A removable lever drives a switch through this socket, which turns with the switch's cam and holds the lever out to the side. Take the cam's shoulder as datum, with angles counted anticlockwise from the rear as seen from the lever. The cam's stub is 24.9 mm across and 19 mm long, with three flutes of 7.55 mm radius centred 17 mm from the axis at 135°, 225° and 315°; a 5 x 28 mm spring pin crosses it vertically at 7 mm. The lever's flange must stop at 64 mm. Its spigot is 24.6 mm across and reaches 24.5 mm in, with flutes of 7.7 mm radius, also centred at 17 mm, at 90°, 180° and 270°. A 3 mm sprung ball on the spigot, 13 mm from the flange at 315°, has to catch. A hard pull gives 52 Nm of twist and about 32 Nm of bending. Indoor use, 20,000 a year.

Sawn steel tube, 28 x 1.5 mm and 64 mm long, already has the 25 mm bore that both plugs need. S235 is ductile enough for the keys to be pressed in from outside over fluted mandrels, so there is nothing to weld or broach.

Each key is a groove of 6 mm radius that pushes the wall in to 9.5 mm from the axis. Those at the cam end are 15 mm long, and those at the lever end 22 mm, where the lever is plugged in and out. Three keys at quarter turns leave the fourth place plain, so the lever goes in one way only.

In the plain tube, 52 Nm gives about 33 MPa in shear, and 32 Nm of bending about 41 MPa. A 5 mm cross hole takes the pin that keeps the socket on the cam, and a 2.5 mm hole catches the ball. The tube is zinc plated.

The model, in CadQuery:

```python
"""Socket."""

import math

import cadquery as cq

TUBE_D, TUBE_WALL, TUBE_L = 28, 1.5, 64
KEY_R, KEY_AT = 6, 17  # pressed keys: their radius, and their centres from the axis
KEYS = (90, 180, 270)  # none at the rear, so that lever and socket fit one way only
INNER_KEY_L, OUTER_KEY_L, INNER_KEY_TURN = 15, 22, 45
CATCH_AT = 13
CATCH_TURN = -45
CATCH_HOLE = 2.5
PIN_D = 5
PIN_AT = 7


def keyed_bar(inset):
    """What the socket's skin encloses, so far under its outside: keys are pressed in at each end."""
    r = KEY_R + inset
    mid = r * math.sqrt(0.5)
    punch = (
        cq.Workplane("XZ")
        .moveTo(0, -TUBE_L - r)
        .threePointArc((mid, -TUBE_L - mid), (r, -TUBE_L))
        .lineTo(r, TUBE_L)
        .threePointArc((mid, TUBE_L + mid), (0, TUBE_L + r))
        .close()
        .revolve(360, (0, 0), (0, 1))
    )
    bar = cq.Workplane("XY").circle(TUBE_D / 2 - inset).extrude(TUBE_L)
    for z, turn in ((INNER_KEY_L - TUBE_L, INNER_KEY_TURN), (2 * TUBE_L - OUTER_KEY_L, 0)):
        for key in KEYS:
            bar = bar.cut(punch.translate((KEY_AT, 0, z)).rotate((0, 0, 0), (0, 0, 1), turn + key))
    skin = bar.faces("%CYLINDER").sort(lambda f: f.Area())[-1]
    # the keys' rims: neither the end circles nor the full-length seam
    rims = skin.edges("not(<Z or >Z)").filter(lambda e: e.Length() < TUBE_L / 2)
    return rims.fillet(2 - inset)


catch_hole = (
    cq.Workplane("YZ", origin=(0, 0, TUBE_L - CATCH_AT))
    .circle(CATCH_HOLE / 2)
    .extrude(TUBE_D)
    .rotate((0, 0, 0), (0, 0, 1), CATCH_TURN)
)
pin_hole = cq.Workplane("XZ", origin=(0, 0, PIN_AT)).circle(PIN_D / 2).extrude(TUBE_D, both=True)

socket = keyed_bar(0).cut(keyed_bar(TUBE_WALL)).cut(catch_hole).cut(pin_hole)

result = socket
```
